A cap is wanted for the top of a cast resin column in a 24 kV contactor. It keeps dust and dropped screws out of the open dish there, in which a live M12 screw head lies 36 mm below the top. Fitters must be able to press it on and pull it off by hand, with the power off.

The column's top face is the datum. Its collar measures 154.2 mm across there and 154.8 mm at its lower edge, 12 mm down, where it steps back to 150 mm. That lower edge and the collar's top edge are both rounded to 2 mm.

The next columns stand 250 mm away between centres, and the cabinet leaves 92 mm above. The cap carries no load, but sits next to high voltage, so it must not feed a flame. It is used indoors. We need 1,500 a year.

The cap has to snap over a rigid collar and come off again, which asks for a slightly elastic plastic. PC-ABS in its V0 grade gives that and puts itself out. At 1,500 a year, injection moulding makes wall and snaps in one shot.

It is 160 mm across and 21 mm high, with a 2.5 mm wall that stays even round the corner. The skirt reaches 18.5 mm down, past the collar's edge, and fits it with about 0.1 mm all round.

Three barbs inside the skirt catch under the collar by 0.6 mm. Even if the whole skirt had to stretch by that, the strain would be 0.6 / 77.4 = 0.8%, which PC-ABS takes repeatedly. Each barb slopes both ways: gently below, to ride on, and at 45 degrees above, to come off with a pull. The same slope lets the cap strip off a plain mould core, without slides.

The model, in OpenSCAD:

```openscad
// Top cap.

$fn = 240;

CAP_R = 80;
CAP_H = 21;
CAP_WALL = 2.5;
CAP_CORNER = 1.2;
CAP_BARB = 0.6;
CAP_BARBS = 3;
BARB_L = 26;
COLLAR_OUT = CAP_R - CAP_WALL - 0.1;
COLLAR_H = 12;
ARC_STEPS = 10;  // facets in each rounded corner

inner = CAP_R - CAP_WALL;
rim = CAP_WALL - CAP_H;
tip = COLLAR_OUT - CAP_BARB;
root = inner + 0.5;
crest = 0.5 - COLLAR_H;

function point(c) = [c[0], c[1]];
function unit(v) = v / norm(v);

// The arc of radius r that rounds corner p between its neighbours a and b.
function arc(a, p, b, r) =
    let (
        to_a = unit(a - p),
        to_b = unit(b - p),
        half = acos(to_a * to_b) / 2,
        centre = p + unit(to_a + to_b) * r / sin(half),
        start = p + to_a * r / tan(half) - centre,
        from = atan2(start[1], start[0]),
        sweep = sign(cross(-to_a, to_b)) * (180 - 2 * half)
    )
    [for (i = [0:ARC_STEPS])
        let (angle = from + sweep * i / ARC_STEPS)
        centre + r * [cos(angle), sin(angle)]];

// A profile through corners [u, v] or [u, v, radius].
module outline(corners) {
    n = len(corners);
    polygon([
        for (i = [0:n - 1])
            let (c = corners[i])
            each len(c) == 3
                ? arc(point(corners[(i + n - 1) % n]), point(c),
                      point(corners[(i + 1) % n]), c[2])
                : [c]
    ]);
}

// ramped both ways: a hand presses the cap on and pulls it off
module barb() {
    rotate([90, 0, 0])
        linear_extrude(height = BARB_L, center = true)
            outline([
                [root, rim + 0.5],
                [tip, crest - 2],
                [tip, crest],
                [root, crest + root - tip]
            ]);
}

module cap() {
    rotate_extrude()
        outline([
            [0, 0],
            [0, CAP_WALL],
            [CAP_R - 0.3, CAP_WALL, CAP_CORNER + CAP_WALL],
            [CAP_R, rim, 1],
            [inner + 0.1, rim],
            [inner - 0.3, 0, CAP_CORNER]
        ]);
    for (i = [0:CAP_BARBS - 1])
        rotate([0, 0, i * 360 / CAP_BARBS])
            barb();
}

union() {
    cap();
}
```
